Outer shell of a prosthetic forearm, between hand and limb socket. 150 a year, all alike; only the limb socket is made to each wearer's scan. Heights run from the open end; angles from the palm side, thumb side positive.
- Skin: round, 79 mm at 0, 74 at 45, 62.5 at 100, 60 at 154.7.
- Wrist ring, 55 mm, seated at 144: four M2.5 × 12 screws on 50 mm, at ±60° and ±120°. Beneath it turn a 43 mm disc down to 141.2, an 18 mm flange to 140.2, and a 3 mm pin at radius 14.5, 180°, to 136, to be stopped 92° each way.
- Lock bolt, 4 mm, with spring: radius 24.8, 0°, from 144 to 127. Its 8 × 11 mm slider, at 139.5, moves 2.7 mm down.
- Socket flange 76.4 mm, 0.3 to 4.3: four M2 screws on 72.2 mm, at ±13° and ±167°.
- Battery cradle: two 3.6 mm pegs at radius 22.1, ±95°, up to 138.7.
- Cable harness, 3.2 mm: down the middle, through the sleeve that ends in the 18 mm flange; its plug passes a 13.5 mm bore.
- 12 mm button (+30°) and 11 × 5.2 mm port (−30°) at 126; 20 mm dial at 58, +30°.
- Pull: 216 N, 25 mm off the axis on the palm side of the hand, and turning with it. Splashes, sweat.

150 shells a year don't pay for a mould with slides for the openings in the side, so a mould is out. I print it in PA12 powder, which needs no supports inside, then tumble and paint it.

The general wall is 2 mm. Near the wrist a bulkhead, 8.3 mm thick under the ring, takes the pull. The pull tips the ring on its back edge, 27.5 mm behind the axis, so the two palm-side screws carry most: 216 × 52.5 × 40 / (2 × 40² + 2 × 15²) = 124 N each. With the hand turned 60°, the pull lies right over one screw, which then carries 216 × 52.5 × 52.5 / (52.5² + 40² + 15² + 2.5²) = 130 N. A 4.5 mm head on a 2.8 mm hole bears on 9.7 mm², or 13.3 MPa, under a third of the 45 MPa or so that printed PA12 bears. The 2.8 mm holes absorb print scatter, yet let the ring shift no more than the 0.15 mm that the bolt has in its 4.3 mm bore.

A curved slot through the bulkhead stops the pin after 92° each way, so no separate stop is needed. The bolt's bore runs down a boss on the wall, and its floor carries the spring. The slider's recess reaches up to 145.3, past the ring's seat at 144, so its floor lies 29.1 mm off the axis. That leaves 1.1 mm of wall or more, both beside the ring and under the bulkhead on both sides of the boss. A floor at 28.1 mm would leave only 0.1 to 0.4 mm, which would print as a hole beside the ring. The slider sits 1 mm further out for this, and I ask its designer for a stem 1 mm longer and an M2 × 6 screw instead of the M2 × 5. At the open end a 76.8 mm recess centres the socket flange, and four 5.2 mm bosses take melted-in M2 inserts. Button and port sit on flats 2.8 mm thick, since their bodies need a flat wall to clamp on.

CAD program (CadQuery, mm):

```python
"""Forearm. z runs up from the open end; the palm side is +y, the thumb side -x.

The angles of ring, socket and dial run from +x, so they are 90 more than those from the palm side.
"""

import math
import cadquery as cq

WRIST_Z, WRIST_D = 155, 60  # the ring seam
SEAM = 0.3  # between shells that move or come off
FOREARM = [(0, 79), (20, 77.5), (45, 74), (70, 68), (100, 62.5), (125, 60.4), (WRIST_Z - SEAM, WRIST_D)]  # z, diameter
WRIST_FLANGE_T = 3
RING_CIRCLE = 50
RING_ANGLES = (30, 150, 210, 330)
RING_HOLE_D = 2.8  # in the forearm, for the ring's M2.5 screws: as much play as the lock bolt has in its way
RING_T = 7
WRIST_BUSH_T = 1
RETAINER_D = 43
SLEEVE_FLANGE = 18
SLEEVE_T = 1
STOP_D = 3
STOP_R = 14.5
WRIST_TURN = 90
WRIST_STOP = WRIST_TURN + 2  # the stops lie past the last lock holes, so that the bolt finds these
RING_Z = WRIST_Z - WRIST_FLANGE_T - WRIST_BUSH_T - RING_T
LOCK_R = 24.8
LOCK_TRAVEL = 2.7
BOLT_BODY = 9
BOLT_WAY = 4.3
BOLT_SCREW_Z = -4.5
LOCK_SPRING_L = 8
SLIDER = (8, 11, 2.6)
SLIDER_Y = 29.3  # the slider's back; its recess is 0.2 deeper, and leaves 1.1 of wall to the ring's room
SLIDER_STEM = 4
SHELL_WALL, BULKHEAD_Z, BULKHEAD_T, BULKHEAD_BORE = 2, 135.7, 5, 14.5
PANEL_Z, PANEL_TURN, PANEL_OUT, PANEL_IN, PANEL_PAD = 126, 30, 28.4, 25.6, 17.5  # button and port sit on the palm side
BUTTON_D = 12
BUTTON_HEAD = 14
USB_BODY = (11, 5.2)
USB_FLANGE = (14, 8)
CRADLE_PEGS, PEG_D, PEG_L = [(-22, -2), (22, -2)], 3.6, 3  # these steady its top in the bulkhead
SOCKET_Z, SOCKET_FLANGE_D, SOCKET_FLANGE_T, SOCKET_CIRCLE, SOCKET_ANGLES, SOCKET_BOSS = 0.3, 76.4, 4, 72.2, (77, 103, 257, 283), (5.2, 7)
DIAL_TURN = 120
DIAL_Z = 58
DIAL_SEAT = 30.6
DIAL_D = 20
DIAL_H = 6.5
KNOB_H = 5
CLEAR = {1.6: 1.8, 2: 2.2, 2.5: 2.7, 3: 3.4}
INSERT_L = {2: 3, 2.5: 4}
CHAMFER = 0.3
FAR = 90


def on_circle(d, count, start=0):
    return [(d / 2 * math.cos(a), d / 2 * math.sin(a)) for a in (math.radians(start + 360 * k / count) for k in range(count))]


def insert_hole(d, more=1.5):
    """For a heat-set insert, with room for the screw's tip; z points out of the mouth."""
    mouth = cq.Workplane(origin=(0, 0, 1)).circle((d + 1) / 2).extrude(-(INSERT_L[d] + 1))
    tip = cq.Workplane(origin=(0, 0, 1)).circle(CLEAR[d] / 2).extrude(-(INSERT_L[d] + 1 + more))
    return mouth.union(tip)


def to_base(x, y, z):
    return cq.Location((x, y, z), (1, 0, 0), 180)


def turned(profile):
    """A solid of revolution about z from (diameter, z) corners."""
    return cq.Workplane("XZ").polyline([(d / 2, z) for d, z in profile]).close().revolve(360, (0, 0, 0), (0, 1, 0))


def drilled(d, depth, mouth):
    """A hole down from z = 0 that ends in the drill's point, with a countersink to mouth."""
    cone = (mouth - d) / 2
    return turned([(0, 1), (mouth, 1), (mouth, 0), (d, -cone), (d, -depth), (0, -depth - 0.3 * d)])


RING_HOLES = [on_circle(RING_CIRCLE, 1, angle)[0] for angle in RING_ANGLES]
LOCK = (0, LOCK_R, RING_Z)
SLIDER_FRAME = cq.Plane((0, SLIDER_Y, RING_Z + BOLT_SCREW_Z), (-1, 0, 0), (0, 1, 0))


def side_frame(angle, r, z):
    """Across the arm's radius at this angle; z points out and x up the arm."""
    out = cq.Vector(*on_circle(2, 1, angle)[0], 0)
    return cq.Plane(out * r + cq.Vector(0, 0, z), (0, 0, 1), out)


def panel_frame(turn):
    """On the flat that button or port sits on; z points out and x up the arm."""
    return side_frame(90 + turn, PANEL_OUT, PANEL_Z)


BUTTON_FRAME, PORT_FRAME = panel_frame(PANEL_TURN), panel_frame(-PANEL_TURN)
DIAL_FRAME = side_frame(DIAL_TURN, DIAL_SEAT, DIAL_Z)
SOCKET_HOLES = [on_circle(SOCKET_CIRCLE, 1, angle)[0] for angle in SOCKET_ANGLES]
SOCKET_INSERTS = [to_base(x, y, SOCKET_Z + SOCKET_FLANGE_T) for x, y in SOCKET_HOLES]


def forearm_body(wall):
    side = [(d / 2 - wall, z) for z, d in FOREARM]
    return (
        cq.Workplane("XZ")
        .moveTo(0, 0)
        .lineTo(*side[0])
        .spline(side[1:], includeCurrent=True)
        .lineTo(0, FOREARM[-1][0])
        .close()
        .revolve(360, (0, 0, 0), (0, 1, 0))
    )


slot, flange_top = STOP_D + 2 * SEAM, SOCKET_Z + SOCKET_FLANGE_T
reach = WRIST_STOP - math.degrees(SEAM / STOP_R)
room = (
    forearm_body(SHELL_WALL)
    .cut(cq.Workplane(origin=(0, 0, BULKHEAD_Z)).circle(FAR).extrude(RING_Z - BULKHEAD_Z))
    .cut(cq.Workplane(origin=(0, 0, flange_top)).pushPoints(SOCKET_HOLES).circle(SOCKET_BOSS[0] / 2).extrude(SOCKET_BOSS[1]))
)
for frame in (BUTTON_FRAME, PORT_FRAME):
    room = room.cut(cq.Workplane(frame).workplane(offset=PANEL_IN - PANEL_OUT).circle(PANEL_PAD / 2).extrude(PANEL_PAD))
# boss under the lock's spring
room = room.cut(
    cq.Workplane(origin=(0, LOCK_R + 1, RING_Z))
    .rect(BOLT_WAY + 3, BOLT_WAY + 5)
    .extrude(-(BOLT_BODY + LOCK_SPRING_L + 1.5))
)

shell = (
    forearm_body(0)
    .edges("<Z")
    .chamfer(CHAMFER)
    .cut(room)
    .cut(cq.Workplane().circle(SOCKET_FLANGE_D / 2 + 0.2).extrude(flange_top))
)

# the bulkhead
bulkhead_top = (0, 0, BULKHEAD_Z + BULKHEAD_T)
shell = shell.cut(cq.Workplane(origin=bulkhead_top).circle(RETAINER_D / 2 + 0.5).extrude(RING_T))
shell = shell.cut(cq.Workplane(origin=bulkhead_top).circle(SLEEVE_FLANGE / 2 + 0.5).extrude(-SLEEVE_T))  # its floor keeps the cable sleeve in
holes = (
    cq.Workplane(origin=(0, 0, BULKHEAD_Z))
    .circle(BULKHEAD_BORE / 2)
    .pushPoints(RING_HOLES)
    .circle(RING_HOLE_D / 2)
    .extrude(RING_Z - BULKHEAD_Z)
)
outer, inner = 2 * STOP_R + slot, 2 * STOP_R - slot
outer_start, outer_end = (on_circle(outer, 1, 270 + a)[0] for a in (-reach, reach))
inner_start, inner_end = (on_circle(inner, 1, 270 + a)[0] for a in (-reach, reach))
stop_slot = (  # its ends stop the wrist
    cq.Workplane(origin=(0, 0, BULKHEAD_Z))
    .moveTo(*outer_start)
    .threePointArc((0, -outer / 2), outer_end)
    .tangentArcPoint(inner_end, relative=False)
    .threePointArc((0, -inner / 2), inner_start)
    .tangentArcPoint(outer_start, relative=False)
    .close()
    .extrude(RING_Z - BULKHEAD_Z)
)
shell = shell.cut(holes).cut(stop_slot)

# button and port
shell = (
    shell.cut(cq.Workplane(BUTTON_FRAME).circle(BUTTON_HEAD / 2 + 0.3).extrude(5))
    .cut(cq.Workplane(BUTTON_FRAME).circle(BUTTON_D / 2 + 0.1).extrude(4, both=True))
    .cut(
        cq.Workplane(PORT_FRAME)
        .rect(USB_FLANGE[1] + 0.6, USB_FLANGE[0] + 0.6)
        .extrude(5)
        .edges(cq.selectors.ParallelDirSelector(PORT_FRAME.zDir))
        .fillet(2.3)
    )
    .cut(cq.Workplane(PORT_FRAME).box(USB_BODY[1] + 0.2, USB_BODY[0] + 0.2, 8))
)

# the wrist's lock
shell = shell.cut(cq.Workplane(origin=LOCK).circle(BOLT_WAY / 2).extrude(-(BOLT_BODY + LOCK_SPRING_L)))
shell = shell.cut(
    cq.Workplane(SLIDER_FRAME)
    .workplane(offset=-0.2)
    .center(0, -LOCK_TRAVEL / 2)
    .rect(SLIDER[0] + 2 * SEAM, SLIDER[1] + LOCK_TRAVEL + 2 * SEAM)
    .extrude(5)
    .edges("|Y")
    .fillet(2 + SEAM)
)
shell = shell.cut(  # this slot's end stops the slider
    cq.Workplane(SLIDER_FRAME)
    .workplane(offset=LOCK_R - SLIDER_Y)
    .center(0, -SLIDER_STEM / 2 - LOCK_TRAVEL)
    .box(BOLT_WAY + 0.1, SLIDER_STEM + LOCK_TRAVEL + SEAM, SLIDER_Y - LOCK_R, centered=(True, False, False))
)

shell = shell.cut(cq.Workplane(DIAL_FRAME).circle(DIAL_D / 2 + SEAM).extrude(DIAL_H + KNOB_H))
for x, y in CRADLE_PEGS:
    shell = shell.cut(drilled(PEG_D + 0.5, PEG_L + SEAM, PEG_D + 2).val().moved(to_base(x, y, BULKHEAD_Z)))
for place in SOCKET_INSERTS:
    shell = shell.cut(insert_hole(2).val().moved(place))

result = shell
```
